- Surround for four pressed powders in a compact. It is the showpiece when the lid opens and must look like polished gold.
- Datum: centre of the seat's floor, z up. The seat is 70.5 mm square, corners R1.35, with ABS walls 7.6 mm high. In the middle of its floor is a pocket 4 mm across and 0.6 mm deep.
- It should stand 0.5 to 1.2 mm above those walls as a dust lap. The lid's inside is 71 mm wide there.
- It carries four pans, two by two: each 29.5 mm square, corners R1, 3.5 mm deep, on 0.3 mm of glue. Their rims must not stand proud.
- A finger presses any powder with 10 N.
- No fastener may show, and it must not rattle or lift out.
- Quantity: 100,000 a year.

A gold look on a light, hollow shape points to moulded ABS, metallised afterwards. ABS also welds to the ABS seat, so nothing shows.

The frame is 70.2 mm square, with 0.15 mm of play a side. It is 8.6 mm high. The skirt's foot is chamfered to a narrow ridge, which melts down 0.3 mm in the ultrasonic weld and leaves the frame 0.7 mm above the walls.

The wells are 29.9 mm square and 4 mm deep, which gives each pan 0.2 mm a side at the top and sinks its rim 0.2 mm. A 0.9 mm divider keeps the four close together.

Below, the part is cored to 1.2 mm walls. Two crossed ribs under the dividers land on the seat's floor as the ridge melts, and help the skirt carry the finger's load. The gate is at their crossing, out of sight, and its stub hangs into the pocket. Visible edges are rounded so that the lacquer does not pull back from them.

CAD program (CadQuery, mm):

```python
"""Insert. As moulded, before the weld; origin in the middle of the plane that its ridge stands on."""

import math

import cadquery as cq

BASE_H = 9.4  # from the compact's underside to the top of the seat's walls
FLOOR = 1.8  # thickness of the seat's floor
RIM_R = 0.3
BLEND_R = 0.5
FIT_DRAFT = 0.5
PAN = 29.5
PAN_H = 3.5
PAN_SUNK = 0.2
GLUE_T = 0.3
INSERT = 70.2
INSERT_R = 1.2
WELL_R = 0.4
PROUD = 1  # above the rim, as a dust lap
DIVIDER = 0.9  # 0.6 would not fill
INSERT_WALL = 1.2
RIB = 0.9
PAN_PLAY = 0.2
RIDGE, MELT = 0.45, 0.3  # energy director of the ultrasonic weld, and how far it melts down
INSERT_H = BASE_H + PROUD - FLOOR
WELL, WELL_H = PAN + 2 * PAN_PLAY, PAN_SUNK + PAN_H + GLUE_T
PITCH = WELL + DIVIDER


def level(z):
    """A level workplane at height z."""
    return cq.Workplane("XY", origin=(0, 0, z))


def rounded(side, radius):
    """A square with rounded corners."""
    return cq.Sketch().rect(side, side).vertices().fillet(radius)


def edges_at(piece, z):
    """The edges at height z."""
    return piece.edges().filter(lambda edge: abs(edge.Center().z - z) < 1e-3)


tray, deck = PITCH + WELL + 2 * INSERT_WALL, INSERT_H - INSERT_WALL
insert = level(0).placeSketch(rounded(INSERT, INSERT_R)).extrude(INSERT_H, taper=FIT_DRAFT)
insert = insert.faces(">Z").edges().fillet(BLEND_R)

# Hollow below; the skirt ends in the ridge that is welded to the floor
hollow = level(0).placeSketch(rounded(INSERT - 2 * INSERT_WALL, BLEND_R)).extrude(deck, taper=FIT_DRAFT)
insert = insert.cut(hollow)
insert = insert.faces("<Z").edges().chamfer(RIDGE)

# The tray hangs from the frame; two crossed ribs land on the floor as the ridge melts
spread = (deck - MELT) * math.tan(math.radians(FIT_DRAFT))  # draft per side, from the ribs' feet to the deck
rib_l, rib_w = PITCH + WELL + 2 * spread, RIB + 2 * spread
insert = (
    insert.union(
        level(deck)
        .placeSketch(rounded(tray + 2 * spread, WELL_R + INSERT_WALL + spread))
        .extrude(-WELL_H, taper=FIT_DRAFT)
    )
    .union(level(deck).rect(rib_l, rib_w).extrude(MELT - deck, taper=FIT_DRAFT))
    .union(level(deck).rect(rib_w, rib_l).extrude(MELT - deck, taper=FIT_DRAFT))
)
insert = edges_at(insert, deck).fillet(RIM_R)

# Wells
wells = cq.Sketch().rarray(PITCH, PITCH, 2, 2).rect(WELL, WELL).reset().vertices().fillet(WELL_R)
insert = insert.cut(level(INSERT_H).placeSketch(wells).extrude(-WELL_H, taper=FIT_DRAFT))
rims = [edge for wire in insert.faces(">Z").val().innerWires() for edge in wire.Edges()]
insert = insert.newObject(rims + edges_at(insert, INSERT_H - WELL_H).vals()).fillet(RIM_R)

result = insert
```
